Technicians and recyclers have to see what a battery cartridge is and when it was made. That text goes on top of the cartridge, on a piece that is supplied blank and printed in-house.
- Sits on flat, bare galvanised steel, in a clear patch 40 × 90 mm.
- Takes a text block of 20 × 50 mm.
- The cartridge slides into a bay whose roof is about 3 mm above this surface, so nothing may catch or peel.
- Readable after five years in a dry equipment room, and after handling with dirty gloves.
- 4,000 a year, applied by hand as the last step of assembly.

Paper would scuff and soak up dirt from gloves, so the label is white self-adhesive PET film. At 0.1 mm thick it takes almost nothing from the 3 mm under the roof.

The outline is an ellipse, 34 × 76, which has no corners to catch or lift as the cartridge slides. The text block fits inside it: its corners lie 10 and 25 from the centre, and (10/17)² + (25/38)² = 0.78, below 1. In the 40 × 90 patch there remain 3 at each side and 7 at each end, enough for placing it by hand.

A steel-rule die cuts the curve as easily as a rectangle.

CAD program (FreeCAD, mm):

```python
"""Label."""

import FreeCAD as App
import Part
from FreeCAD import Vector

LABEL_W = 34
LABEL_L = 76
LABEL_T = 0.1

outline = Part.Ellipse(Vector(0, LABEL_L / 2, 0), Vector(-LABEL_W / 2, 0, 0), Vector(0, 0, 0))
result = Part.Face(Part.Wire(outline.toShape())).extrude(Vector(0, 0, LABEL_T))

Part.show(result)
```
